A cross piece keeps the two sides of a toy cart parallel and square while a hand presses on the cart with 50 N.

- Datum: midway between the sides, at the height of the cart floor's middle; z up, in mm.
- The sides are 2.5 thick wood, with inner faces 56.5 apart. Each has an upright slot, 8.4 × 2.4, centred at z −7.3. Sheet sold as 2.5 measures 2.3 to 2.7, so the slots' width is set for each batch, 0.1 under its measured thickness.
- The floor's front edge butts against the brace's rear face.
- Two motor leads cross above it, with their undersides at z 5.0.
- The table is at least 31 below the datum, as the cart rides slightly nose up.
- Pupils press it in without glue; it stays indoors.
- 20,000 a year.

To hold the sides square, the piece needs depth where it meets them. I cut it by laser from 2.5 mm plywood, as an upright plate 56.5 mm wide.

A web runs across from z 4.75, just under the leads, down to z −5.2. The tabs reach lower than that, to about z −11.5, so the plate continues at each end as a leg 11 mm wide. The legs end at z −19.7, over 11 mm above the table, with an open arch between them.

Each tab is 8.5 × 2.5 mm, 0.1 mm over its slot both ways. Two L-shaped slits of 0.2 mm make springs of its flanks, so it goes in by hand and stays without glue. The long straight edge above and below each tab lies against the side and keeps it square.

The model, in CadQuery:

```python
"""Cart brace, drawn flat: x runs across the cart, y is the brief's z, and z is the plate's thickness."""

import cadquery as cq

PLY = 2.5
SLIT = 0.2
SLIT_DEPTH = 2.3  # into the plate, from the tab's root
SLIT_PITCH = 0.45  # between a tab's two slits, as a share of its length
CORNER_R = 1.5
TAB = 8.5
SHOULDER_W = 51.5
BAR_H = 9.5
PROP_BOTTOM = -19.7
BRACE_TAB_Z = -7.3
BRACE_LEG_W = 11
BRACE_ARCH = -5.2
CART_W = SHOULDER_W + 2 * PLY  # between the sides


def symmetric(*corners):
    """The outline whose right half has these corners, from the bottom up."""
    return [*corners, *[(-x, y) for x, y in reversed(corners)]]


def slits(length):
    """Two L-shaped cuts that make springs of a tab's flanks."""
    start = SLIT_PITCH * length / 2 - SLIT / 2
    end = start + (1 - SLIT_PITCH) * length / 2
    return (
        cq.Workplane("XY", origin=(CART_W / 2, BRACE_TAB_Z, 0))
        .polyline([
            (PLY, start),
            (-SLIT_DEPTH, start),
            (-SLIT_DEPTH, end),
            (-SLIT_DEPTH + SLIT, end),
            (-SLIT_DEPTH + SLIT, start + SLIT),
            (PLY, start + SLIT),
        ])
        .close()
        .extrude(PLY, both=True)
        .mirror("XZ", (0, BRACE_TAB_Z, 0), union=True)
    )


inner = CART_W / 2 - BRACE_LEG_W
plate = (
    cq.Workplane("XY")
    .polyline(symmetric((inner, BRACE_ARCH), (inner, PROP_BOTTOM), (CART_W / 2, PROP_BOTTOM), (CART_W / 2, BAR_H / 2)))
    .close()
    .extrude(PLY / 2, both=True)
    .edges("|Z")
    .edges(cq.selectors.BoxSelector((-inner - 1, PROP_BOTTOM - 1, -PLY), (inner + 1, PROP_BOTTOM + 1, PLY)))
    .fillet(CORNER_R)
)
tabs = (
    cq.Workplane("XY")
    .pushPoints([(side * (CART_W + PLY) / 2, BRACE_TAB_Z) for side in (1, -1)])
    .rect(PLY, TAB)
    .extrude(PLY / 2, both=True)
)
right_slits = slits(TAB)
brace = plate.union(tabs).cut(right_slits).cut(right_slits.mirror("YZ"))

result = brace
```
